The front ball bearing of a servo motor fixes the shaft lengthwise. This part clamps its outer ring against a shoulder in the aluminium end shield.

Take the bearing's rear face as datum. The outer ring is 35 mm across and stands 0.3 mm proud of the shield round it. Its seal lies slightly below the ring's face and must not be pressed, and a shaft collar of 22 mm turns in the middle. Three M4 screws come through the shield from the front, on a 44 mm circle at 90°, 210° and 330°. They reach 5 mm past the datum, and there is no access for a spanner behind.

The winding starts 8 mm behind the datum. A spring loads the shaft lengthwise with 60 N, and the motor gets warm, up to 100 °C. Quantity: 6,000 a year.

Nobody can hold a nut behind this part, so it has to carry the threads itself. I make it a steel plate 5 mm thick. That gives an M4 screw seven pitches of thread, uses all of the screws' reach and leaves 3 mm to the winding.

S355 is strong enough for the threads and blanks well. The plate is pierced and blanked, then drilled and tapped in a jig and zinc plated.

The bore is 30 mm. The plate bears on the outer 2.5 mm of the ring, stays off the seal and clears the turning collar by 4 mm all round.

The body is 43 mm across, with a lobe of 7 mm radius round each screw, blended at 6 mm. The ring stands proud of the shield, so the plate spans a small gap at the screws. Its thickness keeps it from bowing there, and the clamping force goes into the bearing.

CAD program (FreeCAD, mm):

```python
"""Bearing retainer."""

import math
import FreeCAD as App
import Part
from FreeCAD import Vector

M4 = 4
HUB_BLEND = 6
RETAINER_CIRCLE, RETAINER_ANGLE = 44, 90
RETAINER_SCREWS = [Vector(RETAINER_CIRCLE / 2 * math.cos(math.radians(RETAINER_ANGLE + a)), RETAINER_CIRCLE / 2 * math.sin(math.radians(RETAINER_ANGLE + a)), 0) for a in (0, 120, 240)]
WEB_D = 30
BOSS_D = 43
RETAINER_T, RETAINER_LOBE_R = 5, 7


def polar(r, angle):
    """A point in the XY plane, angle in radians."""
    return Vector(r * math.cos(angle), r * math.sin(angle), 0)


def trefoil(d, lobe_r):
    """A hub with a lobe for each bearing screw."""
    hub_r = d / 2
    screw_r = RETAINER_CIRCLE / 2
    blend_r = hub_r + HUB_BLEND
    # angle at the hub centre between a lobe and the centre of its blend
    spread = math.acos((blend_r**2 + screw_r**2 - (lobe_r + HUB_BLEND)**2) / (2 * blend_r * screw_r))
    pitch = 2 * math.pi / len(RETAINER_SCREWS)

    edges = []
    for s in RETAINER_SCREWS:
        angle = math.atan2(s.y, s.x)
        blends = []
        for side in (-1, 1):
            centre = polar(blend_r, angle + side * spread)
            on_hub = polar(hub_r, angle + side * spread)
            on_lobe = s + (centre - s) * (lobe_r / (lobe_r + HUB_BLEND))
            inward = (on_hub + on_lobe) * 0.5 - centre
            middle = centre + inward * (HUB_BLEND / inward.Length)
            blends.append((on_hub, middle, on_lobe))
        (hub_1, mid_1, lobe_1), (hub_2, mid_2, lobe_2) = blends
        edges += [
            Part.Arc(hub_1, mid_1, lobe_1).toShape(),
            Part.Arc(lobe_1, polar(screw_r + lobe_r, angle), lobe_2).toShape(),
            Part.Arc(lobe_2, mid_2, hub_2).toShape(),
            Part.Arc(hub_2, polar(hub_r, angle + pitch / 2), polar(hub_r, angle + pitch - spread)).toShape(),
        ]
    return Part.Face(Part.Wire(edges))


plate = trefoil(BOSS_D, RETAINER_LOBE_R).extrude(Vector(0, 0, RETAINER_T))
plate = plate.cut(Part.makeCylinder(WEB_D / 2, RETAINER_T + 2, Vector(0, 0, -1)))
for s in RETAINER_SCREWS:
    plate = plate.cut(Part.makeCylinder(M4 / 2, RETAINER_T + 2, s - Vector(0, 0, 1)))

result = plate
Part.show(result)
```
